This piece carries the upper jaw of a robotic ichthyosaur on past the end of its head plate. Measure forward from the plate's shoulder and up from the lower corner of its nose. Ahead of the shoulder the plate is a tongue 3 mm thick, on the right of the head's middle plane, and ends on a line from (42, 0) to (48, 24). Three M4 screws hold the new piece at (13.5, 28), (10.5, 11.5) and (33, 16.5). When the mouth shuts, the lower jaw's tip comes up to about 5 mm below the datum, 90 mm ahead, and can press there with 6.5 N; the new piece should cover it. It sticks out in front, so it will get knocked in handling. Make one.

The tip takes little load but plenty of knocks, so toughness decides the material: clear polycarbonate, 6.35 mm thick. It is routed, because a laser chars polycarbonate.

The back is a half lap. Half of the thickness is cut away where the plate's tongue lies, with 0.2 mm of play at the shoulder and at the nose's end, so the two pieces seat on their faces and not on their edges. The three screws clamp about 6.2 mm of material there. Beyond the tongue the sheet keeps its full thickness.

The snout reaches about 98 mm ahead of the shoulder, which covers the lower jaw's tip. At the tongue's end it is about 28 mm high. A bite of 6.5 N some 45 mm further out gives 293 / (6.35 × 28² / 6), less than 1 MPa. The front corners are rounded at 5 and 6 mm.

CAD program (build123d, mm):

```python
"""Upper snout. X runs forward, Y up, and Z from the left face to the right. The brief's datum, at the plate's shoulder and the height of its nose's lower corner, is (168, 73.5) here."""

from build123d import *

CLEAR = {2: 2.2, 2.5: 2.7, 3: 3.2, 4: 4.3}
SNOUT_T = 6.35
LAP_X, LAP_PLAY, NOSE_END = 168, 0.2, [(216, 97.5), (210, 73.5)]
UPPER_SCREWS = [(181.5, 101.5), (178.5, 85), (201, 90)]
UPPER_SNOUT = [(LAP_X + LAP_PLAY, 73, 2), (209, 73.5, 100), (265, 69, 5), (266, 81, 6), (218, 100, 200), (191, 111, 100), (LAP_X + LAP_PLAY, 118, 2)]


def outline(corners):
    """A sketch from corners (x, y) or (x, y, radius)."""
    with BuildSketch() as sketch:
        Polygon(*[corner[:2] for corner in corners], align=None)
        for x, y, radius in (corner for corner in corners if len(corner) > 2):
            fillet(sketch.vertices().sort_by_distance((x, y, 0))[0], radius)
    return sketch.sketch


def through(d, points):
    """Holes square through a plate."""
    with Locations(*points):
        Cylinder(d / 2, 100, mode=Mode.SUBTRACT)


def snout_lap():
    """The half lap in which the head plate's nose lies."""
    (x0, z0), (x1, z1) = NOSE_END
    return outline([(LAP_X - 5, 2 * z1 - z0), (2 * x1 - x0 + LAP_PLAY, 2 * z1 - z0), (2 * x0 - x1 + LAP_PLAY, 2 * z0 - z1), (LAP_X - 5, 2 * z0 - z1)])


with BuildPart() as snout:
    extrude(outline(UPPER_SNOUT), SNOUT_T)
    extrude(Pos(0, 0, SNOUT_T / 2) * snout_lap(), SNOUT_T, mode=Mode.SUBTRACT)
    through(CLEAR[4], UPPER_SCREWS)

result = snout.part
```
